A lid is needed for the electronics end of a 128 mm robot hip drive, 120 a year. It centres on a 107.96 mm spigot, 1 mm high, and is held by four M3 screws on a 121 mm circle, at 45° to the line of the sockets. Heights count from the drive's rear face. A 62 mm circuit board ends at 5.6 mm and wants at least 3 mm of air. Two sockets, each 15 × 5.5 mm, lie on the face 10.6 mm either side of their line and open outward 61 mm from the axis; one M3 thumb screw between them locks both plugs. Motor leads rise from a 6 mm tube 58.5 mm from the axis, 28° to one side, and turn inward. A 3 mm lamp shows 34 mm out. In the tightest place, the other leg's drive turns its own rear face to this one, 80 mm away while both legs stand straight, with a lid of the same height and cables hanging between. Each drive swings with its leg about two axes 80 mm from its rear face: up to 45° toes inward about an upright one, 14 mm behind the drive's own axis, and up to 10° inward about a level one that runs fore and aft, 45 mm above it. It sees knocks and dry indoor air.

The lid is a shallow cup, so it is turned from 6061 and then milled and drilled. Its 108 mm bore slides over the spigot. The floor is 2 mm thick and starts 9.5 mm up, which leaves 3.9 mm over the board. The centre is raised a further 3 mm over 48 mm and hollowed behind. In all it stands 14.5 mm high, well short of the middle of the 80 mm gap while both legs stand straight. Its low height alone does not clear every pose: with the toes turned 41° inward the rim, 8.5 mm up and 64 mm out, reaches √(88.5² + 78²) = 118 mm from the upright axis, 2 mm short of the middle, and with a full lean as well it passes the middle by 5 mm, so two lids could collide. A flatter lid would not cure that, since the bare drive's own edge then comes within about 1 mm of the middle. The controller's designer is therefore asked to limit toe-in to 20° with the leg upright, falling evenly to 5° at full lean; that keeps about 20 mm between the lids. Only while the other leg stands straight may a leg use its full 45°: the other lid then ends 40 − 14.5 = 25.5 mm short of the middle, and 25.5 − 5 leaves about 20 mm again. With the power off nothing holds these limits, and the lids can still knock together.

The wall is 10 mm thick because it has to hold the long screws and the plugs' lock. Two gates, 15.2 × 5.6 mm, let the sockets through. The 6 mm post left between them takes the M3 thread for the thumb screw.

Elsewhere that wall is dead weight, so three arcs milled from inside thin it to 2.5 mm between the screws. A slot 6.4 mm wide opens it over the lead tube, where the wall would otherwise sit on the leads. The lamp gets a 3.1 mm hole.

CAD program (CadQuery, mm):

```python
"""Hip cover. z = 0 is the drive's mounting face; its rear face, from which heights count, lies at z = -46, and the lid rises from there toward -z. The sockets open toward +x."""

import math
import cadquery as cq

LEAD = 0.5
CLEARANCE = {2.5: 2.9, 3: 3.4, 4: 4.5, 5: 5.5, 6: 6.6, 8: 9}

d = 128
motor_end = 35  # behind the mounting face
WALL = 7
THIN_WALL = 2.5  # of a housing, between its screws
BEARING_REAR = 11
COVER_FLOOR = 20.5
COVER_END = 22.5
COVER_STEP = 3
LEAD_ANGLE = -28
LAMP, LAMP_R = 3, 34
SOCKET = (15, 5.5, 9)  # XT30 (2+2): width, height, length of the housing
SOCKET_POST = 6
SOCKET_PLAY = 0.1
TUBE = 6


def polar(r, angle):
    return r * math.cos(math.radians(angle)), r * math.sin(math.radians(angle))


def scallop(plane, depth, r, width, quarter):
    """Thins a housing's wall from inside, out to that radius, between its four screws."""
    middle = r - width / 2
    land = round(math.degrees((width / 2 + 3) / middle))
    start, end = 90 * quarter - 45 + land, 90 * quarter + 45 - land
    return (
        plane.moveTo(*polar(r - width, start))
        .threePointArc(polar(r - width, 90 * quarter), polar(r - width, end))
        .tangentArcPoint(polar(r, end), relative=False)
        .threePointArc(polar(r, 90 * quarter), polar(r, start))
        .tangentArcPoint(polar(r - width, start), relative=False)
        .close()
        .extrude(-depth)
    )


cover_bore = d - 20
end = -motor_end
face, floor, back = end - BEARING_REAR, end - COVER_FLOOR, end - COVER_END
cover_rim = back + COVER_STEP
at_face = cq.Workplane("XY", origin=(0, 0, face))

# Stepped lid with its boss
part = (
    at_face.circle(d / 2).extrude(cover_rim - face)
    .faces("<Z").edges().chamfer(LEAD)
    .faces("<Z").workplane().circle(d / 2 - WALL).extrude(COVER_STEP)
    .faces("<Z").edges().fillet(2.5)
    .faces("<Z").workplane().circle(48 / 2).extrude(3)
    .faces("<Z").edges().fillet(2)
)

# Bore, and the recess in the boss
part = (
    part.cut(at_face.circle(cover_bore / 2).extrude(floor - face))
    .cut(at_face.circle(43 / 2).extrude(floor - 3 - face))
    .faces(">Z").edges().chamfer(0.3)
)

# Cover screws
part = part.cut(
    at_face.polarArray((d - WALL) / 2, 45, 360, 4).circle(CLEARANCE[3] / 2).extrude(-COVER_END)
)

# The inlet and the outlet
width, height, _ = SOCKET
y = SOCKET_POST / 2 + SOCKET_PLAY + width / 2
u0, u1 = cover_bore / 2 - 12, d
part = part.cut(
    at_face.pushPoints([((u0 + u1) / 2, -y), ((u0 + u1) / 2, y)])
    .rect(u1 - u0, width + 2 * SOCKET_PLAY)
    .extrude(-height - SOCKET_PLAY)
)

# Lock screw: its head bears on the backs of both plugs
part = part.cut(
    cq.Workplane("YZ", origin=(d / 2, 0, face - height / 2))
    .circle(3 / 2)
    .extrude(-((d - cover_bore) / 2 + 1))
)

for quarter in (1, 2, 3):
    part = part.cut(scallop(at_face, 7, d / 2 - THIN_WALL, 14, quarter))

# Way of the leads
r = TUBE / 2 + 0.2
outer, inner = d / 2 - THIN_WALL - TUBE / 2, cover_bore / 2 - 8
part = part.cut(
    at_face.pushPoints([polar((outer + inner) / 2, LEAD_ANGLE)])
    .slot2D(outer - inner + 2 * r, 2 * r, LEAD_ANGLE)
    .extrude(-7)
)

# Lamp
part = part.cut(
    cq.Workplane("XY", origin=(LAMP_R, 0, floor)).circle((LAMP + 0.1) / 2).extrude(back - floor)
)

result = part
```
